A speed controller sits inside a sealed pod, where no air moves. Its heat, about 6 W at full thrust, has to reach the pod's aluminium end plate. Design what holds it and carries that heat, with no more than 35 K between the controller and the end plate.

The controller is 40 x 24 x 9 mm and is taped on by a broad face. Two M4 bolts come through the end plate, 20 mm apart one above the other; inside, with their nuts, they may stand 11 mm high and need 9 mm washers. Everything goes in through a round opening of 54 mm diameter, whose centre is 7 mm below the midpoint of the bolts. Four screw bosses of 8 mm radius cut into its edge; their centres lie 21.9 mm sideways and 21.9 mm up or down from the opening's centre. The room is 65 mm deep. The same part should serve the left and the right pod, where the controller lies on opposite sides of the bolts. 40 a year.

An angle does both jobs: its foot lies flat on the end plate under the two bolts, and its leg carries the controller. It is 2 mm 5052-H32 sheet, laser-cut and bent once, so heat crosses no joint between leg and foot.

From the controller's middle to the foot is about 36 mm. Through a section of 32 x 2 mm, 6 W drop 6 × 0.036 / (138 × 0.000064) = 24 K, which leaves about 10 K for the tape and the joint at the foot.

The leg is 60 mm long. That leaves 16 mm before the 40 mm controller, which so clears the bolt ends, and 4 mm beyond it. The 32 mm height nearly fills the opening: the upper corner is 13 mm sideways and 23 mm up from its centre, a radius of 26.4 out of 27 mm. The nearest screw boss has its centre 9 mm from that corner and a radius of 8 mm, so the corner passes it by 1 mm.

The 4.5 mm holes lie 10 mm above and below the middle. Turned half round, the same angle puts its leg on the other side.

The part in build123d (millimetres):

```python
"""Heat plate. An angle whose foot lies on the pod plate; its leg carries the speed controller."""

from build123d import *

UP = (0, 0, 1)
AHEAD = (1, 0, 0)
CLEAR = {2: 2.4, 2.5: 2.9, 3: 3.4, 4: 4.5}  # clearance holes
ESC = (40, 9, 24)
HEAT_PLATE, HEAT_PLATE_T = (60, 22, 32), 2  # leg, foot, height
CLAMP_BOLTS = (138, 158)
HEAT_Z = sum(CLAMP_BOLTS) / 2


def facing(at, way=UP):
    return Location(Plane(at, z_dir=way))


def bosses(points, way, d, length, mode=Mode.ADD):
    with Locations(*[facing(p, way) for p in points]):
        Cylinder(d / 2, length, align=(Align.CENTER, Align.CENTER, Align.MIN), mode=mode)


def holes(points, way, d, depth):
    bosses(points, way, d, depth, Mode.SUBTRACT)


leg, foot, height = HEAT_PLATE
t, y = HEAT_PLATE_T, -ESC[1] - 2 * HEAT_PLATE_T
with BuildPart() as angle:
    with BuildSketch() as section:
        Polygon((0, y), (leg, y), (leg, y + t), (t, y + t), (t, y + foot), (0, y + foot), align=None)
        fillet(section.vertices().sort_by_distance((t, y + t))[0], t)
        fillet(section.vertices().sort_by_distance((0, y))[0], 2 * t)
    extrude(amount=height / 2, both=True)
    fillet(angle.edges().filter_by(Axis.Y).group_by(Axis.X)[-1] + angle.edges().filter_by(Axis.X).group_by(Axis.Y)[-1], t)
    holes([(0, 0, z - HEAT_Z) for z in CLAMP_BOLTS], AHEAD, CLEAR[4], t)

result = angle.part
```
